- What it does: joins the ends of two lever arms on a benchtop instrument, and is what the operator takes hold of to raise and lower them.
- Datum: the arms' pivot axis, halfway between the arms. X runs rearward, Y along the axis, Z up, with the arms level.
- Arms: steel bars 5 mm thick, their inner faces at Y ±69. They are 19 mm high, centred on Z 0, and end at X -186. Each has an M3 thread in its lower edge at X -180.
- Motion: 73° upward and back at every change of tips.
- Load: 60 N up or down, anywhere along the grip.
- Bare or gloved hands; wiped with ethanol.
- 150 wanted a year.

A hand pulls at the middle while the load leaves through two thin bars, so the grip must be comfortable and also keep the arms parallel. I print it in PA12: at 150 a year a mould isn't worth its price, and the bowed shape costs nothing extra.

It is a solid bar 162 mm long, 19 mm deep and 25 mm high, bowed forward by 12.5 mm, with edges rounded to 2.5 mm. With 60 N halfway between arms 143 mm apart, bending gives 60 x 143 / 4 / 1979 = 1.1 MPa.

Each arm enters a slot from behind, about 10 mm deep, with 0.2 mm of play on each side. One countersunk M3 screw from below draws the slot's floor against the arm and keeps the grip from sliding off. Under each arm 3 mm of nylon is left for its head. Over the arm the slot has 0.3 mm of play, so the screws carry a push down: 60 N at the middle acts 19 mm ahead of the slots' mouths and the screws sit 4 mm ahead of them, which gives 30 x 19 / 4 = 143 N each. A head 5.5 mm across on its 3.4 mm hole then presses the nylon with 10 MPa, well under its strength of some 45 MPa. If a screw works loose, the slot walls catch the grip once that play is used up.

A shallow groove runs along the hollow side between the arms.

CAD program (OpenSCAD, mm):

```openscad
// Grip. About the handle's pivot.

$fn = 96;

SIDES = [-1, 1];
CLEARANCE = 3.4;  // for M3
SUNK_HEAD = 2.24;  // ISO 10642, in diameters
HEAD_HALF = 68;
BAR_T = 5;
ARM_W = 19;
ARM_LENGTH = 186;
ARM_GAP = 1;
ARM_Y = HEAD_HALF + ARM_GAP;
GRIP_X = [-192, -173];
GRIP_BOW = 12.5;
GRIP_HALF = 81;
GRIP_H = 25;
GRIP_SCREW_X = -180;
GRIP_SEAM = [0.8, 0.4];  // along the middle of its hollow side: width, depth
GRIP_ROUND = 2.5;
eps = 0.01;

front = GRIP_X[0];
back = GRIP_X[1];
bow_r = (GRIP_HALF * GRIP_HALF + GRIP_BOW * GRIP_BOW) / (2 * GRIP_BOW);

// A block between two values on each axis.
module span(x, y, z) {
    translate([min(x), min(y), min(z)])
        cube([abs(x[1] - x[0]), abs(y[1] - y[0]), abs(z[1] - z[0])]);
}

// A countersunk hole, down from the origin.
module countersunk(size, depth) {
    mouth = SUNK_HEAD * size;
    sink = (mouth - CLEARANCE) / 2;
    translate([0, 0, -depth - eps]) cylinder(d = CLEARANCE, h = depth + eps);
    translate([0, 0, -sink]) cylinder(d1 = CLEARANCE, d2 = mouth, h = sink);
    translate([0, 0, -eps]) cylinder(d = mouth, h = 1);
}

// Point on a bow's arc, at an angle from its middle.
function on_bow(x, r, t) = [x - GRIP_BOW + bow_r - r * cos(t), r * sin(t)];

// Centres of a corner's rounding, each with the direction it faces.
function corner(p, from, to, n = 18) =
    [for (i = [0:n]) [p, from + (to - from) * i / n]];

// The bowed bar, with all its edges rounded.
module bar(r = GRIP_ROUND, n = 64) {
    front_r = bow_r - r;
    back_r = bow_r + r;
    front_a = asin((GRIP_HALF - r) / front_r);
    back_a = asin((GRIP_HALF - r) / back_r);

    // outline of the rounding's centres, clockwise from above
    rail = concat(
        [for (i = [1:n - 1]) let (t = front_a * (2 * i / n - 1))
            [on_bow(front, front_r, t), 180 - t]],
        corner(on_bow(front, front_r, front_a), 180 - front_a, 90),
        corner(on_bow(back, back_r, back_a), 90, -back_a),
        [for (i = [1:n - 1]) let (t = back_a * (1 - 2 * i / n))
            [on_bow(back, back_r, t), -t]],
        corner(on_bow(back, back_r, -back_a), back_a, -90),
        corner(on_bow(front, front_r, -front_a), -90, front_a - 180)
    );

    // outward reach and height of each level
    levels = [for (s = SIDES, a = [0:5:90])
        let (b = s < 0 ? a - 90 : a)
        [max(0.05, r * cos(b)), s * (GRIP_H / 2 - r) + r * sin(b)]];

    m = len(rail);
    top = len(levels) - 1;
    polyhedron(
        points = [for (l = levels, p = rail)
            [p[0][0] + l[0] * cos(p[1]), p[0][1] + l[0] * sin(p[1]), l[1]]],
        faces = concat(
            [[for (i = [0:m - 1]) m - 1 - i]],
            [[for (i = [0:m - 1]) top * m + i]],
            [for (k = [0:top - 1], i = [0:m - 1], half = [0, 1])
                let (j = (i + 1) % m)
                half == 0
                    ? [k * m + i, k * m + j, (k + 1) * m + j]
                    : [k * m + i, (k + 1) * m + j, (k + 1) * m + i]]
        ),
        convexity = 6
    );
}

module seam() {
    x = back - GRIP_SEAM[1];
    linear_extrude(height = GRIP_SEAM[0], center = true)
        intersection() {
            translate([x - GRIP_BOW + bow_r, 0]) circle(r = bow_r, $fn = 1440);
            translate([x - GRIP_BOW - 1, -ARM_Y]) square([GRIP_BOW + 1, 2 * ARM_Y]);
        }
}

difference() {
    bar();
    seam();
    for (s = SIDES) {
        span([-ARM_LENGTH, back],
             [s * (ARM_Y - 0.2), s * (ARM_Y + BAR_T + 0.2)],
             [-ARM_W / 2, ARM_W / 2 + 0.3]);
        translate([GRIP_SCREW_X, s * (ARM_Y + BAR_T / 2), -GRIP_H / 2])
            rotate([180, 0, 0])
                countersunk(3, (GRIP_H - ARM_W) / 2);
    }
}
```
